A painting robot's forearm has a turned steel spindle at the elbow end and a steel plate at the wrist end. This part is the length between them.

- The end pieces' faces are 222 mm apart, square to the forearm's axis. Each will get a short spigot and a rim turned to suit this part, and is welded on all round.
- A drive tube of 28 mm diameter spins along the axis inside.
- Beside it, the elbow's fixed collar is 118 mm across; stay within that, so that hoses strapped along the forearm pass over both.
- Working peak: 500 Nm of bending and 75 Nm of twist. Hitting a stop bends it with 680 Nm.
- Under the working peak's bending, this part may move the gun, 360 mm beyond its wrist end, by no more than 0.5 mm.
- Purge air inside, solvent mist outside; painted. 150 a year.

Stiffness at the gun governs, not strength. A 60 × 3 mm steel tube would clear the drive tube and see only about 69 MPa. But 500 Nm would tilt its end by 0.0024 rad and move the gun by about 1.1 mm, twice the limit.

A tube of 102 × 3 mm has a second moment of area of 1.14 million mm⁴. It tilts by 500,000 × 222 / (210,000 × 1,140,000) = 0.00046 rad, which moves the gun by 0.22 mm. Bending stress is 22 MPa, or 30 MPa at the stop, and the twist adds under 2. It still lies 8 mm inside the collar all round.

S235 welds readily to the steel end pieces, and a 3 mm wall takes a continuous airtight seam. Stock tube is simply sawn square to 222 mm. It needs no machining, because the spigots centre it and the accurate faces can be cut on the welded forearm. It has no holes for purge air to leave by.

CAD program (build123d, mm):

```python
"""Forearm tube. Z runs along the forearm's axis from abreast of the elbow's pivot: the spindle's face is at Z = 247, the wrist plate's at Z = 469."""

from functools import cache
from build123d import *

FOREARM_LENGTH = 600
FOREARM, FOREARM_WALL, FOREARM_FROM = 102, 3, 247
WRIST_ROOT = -123
WRIST_PLATE = 8
FOREARM_TO = FOREARM_LENGTH + WRIST_ROOT - WRIST_PLATE


def polygon(points):
    return Face(Wire.make_polygon(points))


def spun(points):
    return Solid.revolve(polygon([(r, 0, z) for r, z in points]), 360, Axis.Z)


def placed(solid, places, mode):
    add([solid.moved(place) for place in (places if isinstance(places, list) else [places])], mode=mode)


def turned(outside, inside=(), start=0, edge=0.5, on=Location(), mode=Mode.ADD):
    """A round body: outside and inside list (diameter, where it ends) from start on. Its edges are chamfered."""

    def stairs(steps):
        return [point for (d, end), begin in zip(steps, [start, *(e for _, e in steps)]) for point in (Vector(d / 2, begin), Vector(d / 2, end))]

    loop, points = stairs(outside) + stairs(inside or [(0, outside[-1][1])])[::-1], []
    for before, at, after in zip(loop[-1:] + loop, loop, loop[1:] + loop[:1]):
        back, ahead = before - at, after - at
        size = min(edge, 0.4 * back.length, 0.4 * ahead.length)
        points += [at + back.normalized() * size, at + ahead.normalized() * size] if edge and at.X > 0 and ahead.cross(back).Z > 0 else [at]
    placed(spun([(p.X, p.Y) for p in points]), on, mode)


@cache
def make_forearm_tube():
    with BuildPart() as part:
        turned([(FOREARM, FOREARM_TO)], [(FOREARM - 2 * FOREARM_WALL, FOREARM_TO)], FOREARM_FROM, 0)
    return part.part


result = make_forearm_tube()
```
